A sheet-metal cover over a gearbox is held along its foot, from below, so that no screw shows on its face. This piece gives the screws their hold. Datum: the middle screw; x along the cover.

- Above it is the underside of a 12 mm steel shelf, from x = −342 to 345.
- The cover's foot is 2.5 mm sheet, turned inward 30 mm below the shelf. It is flat from 30 to 70 mm behind the inside of the cover's face.
- Three M6 screws come up through the foot at x = −280, 0 and 280, 55 mm behind that inside.
- Two M12 holes, tapped through the shelf for the gearbox's bolts, lie at x = −319.5 and 0.5, 42.5 mm behind that inside. The bolts end 2 mm above the shelf's underside.
- The cover weighs about 12 kg; allow five times that over bumps.
- The cover comes off for service, outdoors.
- 100 are made a year.

Steel bar of 30 × 20 mm fills the gap exactly: 30 mm high between shelf and foot, so the cover needs no spacers. The 20 mm width lies from 45 to 65 mm behind the inside of the face, on the flat of the foot and clear of its rounded edge.

Five times 12 kg is 590 N on three screws, or 200 N each straight down, which M6 carries easily. Threads go 14 mm deep into solid metal, where a thread in thin sheet would wear with repeated removal. Beside each hole 7 mm of steel remain.

The bar is 620 mm long, 30 mm past the outer screws, and stays within the shelf. Being continuous, it also keeps the sheet's foot straight between the screws.

It is sawn from S355 bar, drilled and tapped, then welded to the shelf and painted with it. One of the shelf's M12 holes overlaps the bar's outer edge by 3.5 mm, and the other lies about 4 mm from its corner. The welds therefore stop 15 mm short of both holes, or they would run into the threads for the gearbox's bolts.

CAD program (CadQuery, mm):

```python
"""Cover bar."""

import cadquery as cq

PITCH = {3: 0.5, 5: 0.8, 6: 1, 8: 1.25, 10: 1.5, 12: 1.75, 16: 2, 20: 2.5, 24: 3}
CORE = {3: 2.5, 5: 4.2, 6: 5, 8: 6.8, 10: 8.5, 12: 10.2, 16: 14, 20: 17.5, 24: 21}
COVER_BAR = (620, 20, 30)
COVER_SCREW_X = (-600, -320, -40)


def tapped(size, depth):
    """Blind tapped hole going up from the origin, drilled three pitches deeper."""
    r, floor = CORE[size] / 2, depth + 3 * PITCH[size]
    return (
        cq.Workplane("XZ")
        .polyline([(0, 0), (size / 2, 0), (size / 2, depth), (r, depth), (r, floor), (0, floor + 0.36 * r)])
        .close()
        .revolve(360, (0, 0), (0, 1))
    )


result = cq.Workplane("XY").box(*COVER_BAR)
for x in COVER_SCREW_X:
    result = result.cut(tapped(6, 14).translate((x - COVER_SCREW_X[1], 0, -COVER_BAR[2] / 2)))
```
